Please cover the idler pulley at the end of a feeder's beam, so that nobody reaches the belt from the end, from above or from below. Two fixed cheeks close most of the sides. They stand 71 mm apart, or 70 after welding and painting.

Measure from the end plate's face and the pulley's axis. The axis lies 73 mm out from the face, and the pulley is 108 mm across its flanges and 42 mm wide. Tensioning moves it up to 5 mm further out. The end plate has four M5 threads, 20 mm to each side of the axis's middle and 84 mm above and below it.

The guard carries no load beyond a hand leaning on it. It comes off whenever the belt is serviced. Oil mist, indoors. 12 a year.

One strip bent to a hat closes three sides and brings its own feet. At 12 a year, laser and press brake need no tool, and 1.5 mm DC01 folds at a 1.5 mm inside radius.

The strip is 68 mm wide, so it slips between the cheeks with 1 mm a side at their tightest. The legs stand 69 mm from the axis inside, 15 mm clear of the flanges. The hat is 135.75 mm deep. At rest the pulley's rim lies 127 mm out, which leaves 7 mm to the sheet, and 2 mm when the belt is fully tensioned.

The feet reach 94 mm from the axis, with 5.5 mm holes over the threads. The screw heads clear the legs by 9 mm, so a key gets at them from the end, and four screws free the guard.

The model, in CadQuery:

```python
"""Pulley guard; z = 0 lies on the end plate's face and z points out from it, x points up from the pulley's axis."""

import cadquery as cq

COVER_T = 1.5
GUARD_W, GUARD_H, GUARD_L, GUARD_FLANGE, GUARD_SCREWS = 68, 140, 135, 24, 40
CLEAR = {4: 4.5, 5: 5.5, 6: 6.6, 8: 9, 10: 11, 12: 13.5, 16: 17.5}


def make_pulley_guard():
    end = GUARD_H / 2 + GUARD_FLANGE
    inner, outer = (GUARD_H - COVER_T) / 2, (GUARD_H + COVER_T) / 2
    under, top = GUARD_L - COVER_T / 2, GUARD_L + COVER_T / 2
    profile = [
        (-end, 0), (-inner, 0), (-inner, under), (inner, under), (inner, 0), (end, 0),
        (end, COVER_T), (outer, COVER_T), (outer, top), (-outer, top), (-outer, COVER_T), (-end, COVER_T),
    ]

    def is_fold(edge):
        return abs(edge.Center().x) < end - 1

    def is_inside(edge):
        return COVER_T / 2 < edge.Center().z < GUARD_L

    # folded with an inside radius of one thickness
    return (
        cq.Workplane("XZ")
        .polyline(profile)
        .close()
        .extrude(GUARD_W / 2, both=True)
        .edges("|Y")
        .filter(lambda e: is_fold(e) and is_inside(e))
        .fillet(COVER_T)
        .edges("|Y")
        .filter(lambda e: is_fold(e) and not is_inside(e))
        .fillet(2 * COVER_T)
        .copyWorkplane(cq.Workplane("XY"))
        .rarray(GUARD_H + GUARD_FLANGE + 4, GUARD_SCREWS, 2, 2)
        .circle(CLEAR[5] / 2)
        .cutBlind(COVER_T)
    )


result = make_pulley_guard()
```
